Two of these rods keep a cylinder's plate square and take its side load, so 8,000 are needed a year. The datum is the end that seats in the plate, in a 24 mm H7 hole 3 mm deep, where an M12 bolt reaches 18.5 mm into the rod. With the plate fully out, three oil-filled bronze bushes of 25 mm bore support the rod from 72 to 132 mm; from there it slides 50.5 mm to the rear, at up to 500 mm/s. Each rod carries 123 N sideways, applied 13 mm ahead of the datum; when 185 N presses down there, 65 mm to one side of the cylinder's axis, the nearer rod, 62 mm out, carries 189 N. The rod must be kept from turning while the bolt is tightened to 40 N m, without anything gripping its running face.

All three bushes should stay filled at full reach, so the rod is 143.5 mm long and passes the last one by 11.5 mm. Bending is mild: 189 N at 85 mm on a 24.88 mm section gives 11 MPa. What matters is fit and surface.

C45 bar is ground to 24.88 mm, hard chromed and polished. About 0.06 mm of play is left in the pressed bushes. The plate end has a 3 mm spigot, ground to 23.985 mm and kept free of chrome. Spigot and running face are ground in one holding, so the rod stands where its seat puts it. The spigot's end sets the rod's angle, so it is ground square to the running face: 0.01 mm out across its 23 mm would swing the rod by 0.06 mm at the last bush, which is all its play.

The spigot's end bears on the seat's floor, and the M12 thread is 23 mm deep. The running face may not be gripped, so the far end has a 10 mm hexagon socket, 8 mm deep, for a key. A 2 mm long taper there leads the rod into the bushes.

The part in build123d (millimetres):

```python
"""Guide rod. The spigot's end lies on z = 0 and bears on the floor of its seat in the plate."""

from math import radians, tan
from build123d import *

EDGE = 0.5  # lead-in at bore mouths and broken edges
DRILL_POINT = 140
LEAD_ANGLE = 20  # between the rod's axis and the taper that leads it into the bushes
GUIDE_PILOT_D, GUIDE_PILOT_DEPTH = 24, 3  # H7, kept free of plating; these seats set the guide rods' pitch
GUIDE_D = 25
RUNNING_PLAY = 0.12  # as ground: chrome takes 0.03 of it, and a bush closes by 0.03 as it is pressed in
GUIDE_L = 143.5
GUIDE_PILOT_PLAY = 0.015  # g6, kept free of chrome
HOLD_AF, HOLD_DEPTH, HOLD_DRILL_L = 10, 8, 11  # a key (ISO 2936) in the free end holds a guide rod against its bolt
M12 = 12
M12_DRILL = 10.2
ROD_THREAD_L = 23
ROD_DRILL_L = 28
ROD_CHAMFER, ROD_LEAD = 0.5, 2
LEAD_DROP = ROD_LEAD * tan(radians(LEAD_ANGLE))


def half_section(points):
    """The closed outline (radius, z) of a round piece."""
    with BuildSketch(Plane.XZ) as section:
        with BuildLine():
            Polyline(*points, close=True)
        make_face()
    return section.sketch


def point_length(d):
    return d / 2 / tan(radians(DRILL_POINT / 2))


def drilling(drill_d, depth, thread_d=None, thread_l=0, mouth_d=None):
    """The room of a drilled hole that goes down from z = 0, with its thread and countersink."""
    top_d = thread_d or drill_d
    mouth = [(mouth_d / 2, 0), (top_d / 2, (top_d - mouth_d) / 2)] if mouth_d else [(top_d / 2, 0)]
    thread = [(thread_d / 2, -thread_l), (drill_d / 2, -thread_l)] if thread_d else []
    with BuildPart() as room:
        revolve(half_section([(0, 0), *mouth, *thread, (drill_d / 2, -depth), (0, -depth - point_length(drill_d))]), Axis.Z)
    return room.part


r, spigot_r = (GUIDE_D - RUNNING_PLAY) / 2, (GUIDE_PILOT_D - GUIDE_PILOT_PLAY) / 2
with BuildPart() as rod:
    revolve(half_section([(0, 0), (spigot_r - ROD_CHAMFER, 0), (spigot_r, ROD_CHAMFER), (spigot_r, GUIDE_PILOT_DEPTH), (r, GUIDE_PILOT_DEPTH + ROD_CHAMFER),
                          (r, GUIDE_L - ROD_LEAD), (r - LEAD_DROP, GUIDE_L), (0, GUIDE_L)]), Axis.Z)
    add(drilling(M12_DRILL, ROD_DRILL_L, M12, ROD_THREAD_L, M12 + EDGE), rotation=(180, 0, 0), mode=Mode.SUBTRACT)
    with Locations((0, 0, GUIDE_L)):
        add(drilling(M12_DRILL, HOLD_DRILL_L, mouth_d=M12 + EDGE), mode=Mode.SUBTRACT)
    with BuildSketch(Plane.XY.offset(GUIDE_L)):
        RegularPolygon(HOLD_AF / 2, 6, major_radius=False)
    extrude(amount=-HOLD_DEPTH, mode=Mode.SUBTRACT)

result = rod.part
```
